In a robot's first axis, cables rise through the middle of a reducer full of grease. A sleeve must keep the two apart. Heights count from the reducer's output face, which is bolted flat to the base.

- Reducer carrier, fixed: recess 98 mm across and 4 mm deep, then an 80 mm bore up to 45 mm. The base closes the recess and has a 74 mm hole.
- Hollow input shaft round the sleeve: 84 mm bore, from 46 to 154 mm, up to 750 r/min; no contact.
- Lip seal 80 × 100 × 10 in the turret, its lip at 201 mm, turning ±180° at up to 120°/s. The sleeve's top enters it at assembly.
- Underside of the cable clamp: 212 mm.
- Six cables in a 54 mm bundle, which twists.
- No grease may pass at either end.
- 300 a year.

The sleeve stands still while a seal turns on it, so it needs a hard, round journal. It is turned from thick-walled C45 tube. The last 24 mm are induction hardened and ground.

The bore is 74 mm, flush with the base's hole, so the cables meet no step. That leaves a 3 mm wall. From 4 to 24 mm the outside is 80.02 mm, a light press in the carrier. Above that it is 79.96 mm, which slides through the rest of the bore and clears the input shaft by 2 mm.

A 97.6 mm flange sits in the recess. It stops 0.2 mm short of the base, so the carrier bears on the base and not on the tube. Its lower part steps down to 94.8 mm, which squeezes a 2 mm O-ring to 1.6 mm.

The tube ends at 210 mm, 2 mm below the clamp. A cone 2 mm deep and 6 mm long spreads the seal's lip, and starts 3 mm above where the lip runs.

CAD program (CadQuery, mm):

```python
"""Guard tube 1."""

import cadquery as cq

SLIP = 0.04  # clearance of an h7 spigot, off the shaft
GROOVE_DEPTH = 1.6
GROOVE_WIDTH = 2.65
SEAL_LEAD = (2, 6)  # depth and length of the 18 degree lead-in of a seal's journal
RECESS_D = 98  # in the output face
TUBE_D = 80
PILOT = 4  # depth of the recess in the carrier, which takes the tube's flange
TUBE_WALL = 3
TUBE_PLAY = 0.2
TUBE_SEAT = (0.02, 24)
BASE_SEAT = 112
PAD_Z = 332
ENTRY_SPIGOT = 8
EDGE = 0.4


def guard_tube(recess, d, length):
    tight, seat = TUBE_SEAT
    depth, lead = SEAL_LEAD
    groove_r = recess / 2 - GROOVE_DEPTH
    flange_r = (recess - 0.4) / 2
    seat_r = (d + tight) / 2
    tube_r = (d - SLIP) / 2
    bore_r = d / 2 - TUBE_WALL
    outside = [
        (groove_r - EDGE, TUBE_PLAY),
        (groove_r, TUBE_PLAY + EDGE),
        (groove_r, GROOVE_WIDTH),
        (flange_r - EDGE, GROOVE_WIDTH),
        (flange_r, GROOVE_WIDTH + EDGE),
        (flange_r, PILOT - EDGE),
        (flange_r - EDGE, PILOT),
        (seat_r, PILOT),
        (seat_r, seat),
        (tube_r, seat),
        (tube_r, length - lead),
        (tube_r - depth, length),
    ]
    inside = [
        (bore_r + EDGE, length),
        (bore_r, length - EDGE),
        (bore_r, TUBE_PLAY + EDGE),
        (bore_r + EDGE, TUBE_PLAY),
    ]
    return cq.Workplane("XZ").polyline(outside + inside).close().revolve(360, (0, 0, 0), (0, 1, 0))


result = guard_tube(RECESS_D, TUBE_D, PAD_Z - ENTRY_SPIGOT - 2 - BASE_SEAT)
```
